- Keeps gear oil away from the hose and cables that run through a robot's hollow roll axis. It turns with the axis, 175° each way at up to 360°/s.
- Datum: front face of the roll shaft, measured rearward. The upper arm is bolted flat against this face and overlaps the sleeve's front end, so the sleeve may not stand proud of it.
- Roll shaft: recess 60.5 mm wide and 3 mm deep, then a 56 mm bore to 91 mm. The sleeve is held here, oil-tight.
- Reducer output behind it: 57 mm bore, turning with the shaft.
- Reducer input, from 101 to 146.5 mm: 58 mm bore, turning 30 times as fast.
- Housing bore: 59 mm, from 165 to 193 mm, standing still.
- Lip seal for a 55 mm shaft, from 193 to 201 mm.
- A cable liner of 49.8 mm outside diameter must slide in from the rear.
- It carries no drive torque, only the seal's drag. It goes in from the front.
- 400 needed yearly.

The lip seal sets the outside at 55 mm and the liner sets the bore at 50 mm, which leaves a 2.5 mm wall. The tube is 202.8 mm long and ends 203 mm behind the shaft's face, so it runs 2 mm past the seal.

The danger is in assembly: the seal track must travel through the 56 mm bore first. At 55 mm it passes with 0.5 mm a side and stays unscratched. Only a raised land near the front is tight. It is 56.06 mm in diameter and 25 mm long, and a short cone leads it in. Its 0.06 mm of interference holds the sleeve and closes the oil path.

A flange 60 mm across and 2.8 mm thick sits in the shaft's recess and sets the depth. If it were as thick as the recess is deep, it would stand proud of a recess that is 0.1 mm shallow, and the upper arm couldn't seat. It is turned to 2.7 to 2.85 mm, so that even then it stays at least 0.05 mm below the shaft's face. The rear edge is tapered to ease the seal on, over 4 mm and down to 51 mm at the end. A 0.8 mm chamfer would bring the end down only to 53.4 mm, about the size of the unstretched lip, which can catch there, fold and leak. The taper leaves a 0.5 mm wall at the end, so the bore's rear chamfer is only 0.3 mm. The lip runs about 7 mm from the end, clear of the taper.

C45 tube is turned, then the track and the land are ground. The seal runs at only π × 0.055 × 1 = 0.17 m/s, so I leave the track unhardened.

CAD program (CadQuery, mm):

```python
"""Hose sleeve. z runs forward along the roll axis; the brief's datum, the roll shaft's front face, is at z = 247."""

import cadquery as cq

TUBE_SEAT_X = 247
SEAL_BOSS_X = 46
ROLL_BORE, SLEEVE_LAND_X = 56, 219  # only this land of the hose sleeve is tight; its seal track passes with 0.5 a side
SLEEVE_TAPER = (51, 4)  # diameter at the rear end, length: it opens the seal's lip
SLEEVE_FLANGE = 2.8  # turned to 2.7 to 2.85, so that it stays below the roll shaft's face

BORE = 50
REAR_CHAMFER, FRONT_CHAMFER = 0.3, 1
REAR = SEAL_BOSS_X - 2
SHOULDER = TUBE_SEAT_X - 3
FRONT = SHOULDER + SLEEVE_FLANGE

# (radius, z)
HOSE_SLEEVE = [
    (BORE / 2, REAR + REAR_CHAMFER),
    (BORE / 2 + REAR_CHAMFER, REAR),
    (SLEEVE_TAPER[0] / 2, REAR),
    (55 / 2, REAR + SLEEVE_TAPER[1]),
    (55 / 2, SLEEVE_LAND_X - 2),
    ((ROLL_BORE + 0.06) / 2, SLEEVE_LAND_X),
    ((ROLL_BORE + 0.06) / 2, SHOULDER),
    (60 / 2, SHOULDER),
    (60 / 2, FRONT),
    (BORE / 2 + FRONT_CHAMFER, FRONT),
    (BORE / 2, FRONT - FRONT_CHAMFER),
]

result = cq.Workplane("XZ").polyline(HOSE_SLEEVE).close().revolve(360, (0, 0, 0), (0, 1, 0))
```
